In an air-driven pump this flexible wall separates acid from air and moves with a shaft. Datum: the body's joint face, outward positive.

- Stroke: the hub travels 8 mm each way, about 300 times a minute.
- Hub: carried between two PFA plates, 56 mm across on the wet side and 54 mm on the air side. Both bear flat to 46 mm and curve away beyond.
- Rim: the body has a flat land from 120 to 130 mm diameter at -0.75 mm, then a groove from 130 to 133 mm, down to -3 mm.
- An O-ring, 123 x 2.5 mm, presses the rim from the air side.
- 4.1 bar of air nearly balanced by liquid; up to 0.6 bar of unbalanced liquid pressure on the suction stroke.
- 5 to 100 °C, HF to ammonia. No leak path through the middle.
- Yearly need: 1,000.

A flat web over the 37 mm between hub and rim would have to stretch by √(37² + 8²) - 37 = 0.9 mm at each end of the stroke. Two waves, 3.5 mm high, put about 3.4 mm of spare length there, so the web mostly bends.

PFA suits the chemicals, and because it melts, the plates can be fused to its flat 46 mm hub. No hole is needed. The web is 0.8 mm thick throughout, which keeps bending strain down and lets the mould fill evenly. A turning tool would push so thin a waved web aside, so 1,000 a year are moulded.

At the rim a hook, 2 mm deep, drops into the body's groove outside the land and keeps the web from being drawn inward. Its 5 degree draft lets it leave the mould. Its root is rounded by 0.4 mm inside and 1.2 mm outside, about one centre, so the wall stays 0.8 mm thick. An inner rounding of 0.8 mm would start at 129.1 mm diameter, and the land's sharp outer edge, at 130 mm, would bite about 0.15 mm into it. The 0.4 mm rounding starts at 129.9 mm, where the edge presses in by √(0.067² + 0.45²) - 0.4 = 0.055 mm. That is close to the 0.05 mm by which the land pinches the rest of the rim, so the rim lies flat. Unbalanced suction pressure adds strain that needs a life test, so I treat this as a wear part.

The model, in FreeCAD:

```python
"""Diaphragm. Moulded between polished faces, and not pierced.

z = 0 is the wetted face at hub and rim, which lies at -0.8 mm from the body's joint face; +z points outward.
"""

import FreeCAD as App
import Part
from FreeCAD import Vector
from math import atan, cos, radians, sin, tan

WEB = 0.8
FOLD_H = 3.5
WAVES = 2
HUB_D = 46
FLEX_D = 120
HOOK_D = 130.6
HOOK_H = 2
HOOK_DRAFT = 5
HOOK_R = 0.4  # inside the root; at 0.8 the land's sharp edge would bite into it


def arc(x, z, radius, start, end):
    """An arc in the XZ plane, its angles taken from +z towards +x."""
    points = [Vector(x + radius * sin(t), 0, z + radius * cos(t)) for t in (start, (start + end) / 2, end)]
    return Part.Arc(*points).toShape()


def diaphragm_line(rise=0):
    """The wetted face, from the middle to the rim: two waves give the slack for the stroke, and the rim hooks over the body's land.

    rise is the distance from the wetted face to a parallel line above it.
    """
    step, lean = (FLEX_D - HUB_D) / 2 / (4 * WAVES), HOOK_H * tan(radians(HOOK_DRAFT))
    bend = 2 * atan(FOLD_H / 2 / step)
    radius = (step**2 + (FOLD_H / 2) ** 2) / FOLD_H

    edges = [Part.makeLine(Vector(0, 0, rise), Vector(HUB_D / 2, 0, rise))]
    for k in range(0, 4 * WAVES + 1, 2):
        x = HUB_D / 2 + k * step
        start = 0 if k == 0 else -bend
        end = 0 if k == 4 * WAVES else bend
        if k % 4 == 0:  # crest
            edges.append(arc(x, -radius, radius + rise, start, end))
        else:  # trough
            edges.append(arc(x, radius - FOLD_H, rise - radius, -start, -end))

    # the rim, with its corner rounded
    draft = radians(HOOK_DRAFT)
    turn = radians(90 - HOOK_DRAFT)
    x = HOOK_D / 2 - HOOK_R * tan(turn / 2)
    corner = arc(x, -HOOK_R, HOOK_R + rise, 0, turn)
    tip = Vector(HOOK_D / 2 + lean + rise * cos(draft), 0, -HOOK_H + rise * sin(draft))
    edges.append(Part.makeLine(Vector(FLEX_D / 2, 0, rise), Vector(x, 0, rise)))
    edges.append(corner)
    edges.append(Part.makeLine(corner.Vertexes[-1].Point, tip))
    return edges


line = diaphragm_line()
back = diaphragm_line(WEB)
middle = Part.makeLine(line[0].Vertexes[0].Point, back[0].Vertexes[0].Point)
rim = Part.makeLine(line[-1].Vertexes[-1].Point, back[-1].Vertexes[-1].Point)
profile = Part.Wire(Part.sortEdges(line + [rim] + back + [middle])[0])
diaphragm = Part.Face(profile).revolve(Vector(0, 0, 0), Vector(0, 0, 1), 360)

result = diaphragm
Part.show(result)
```
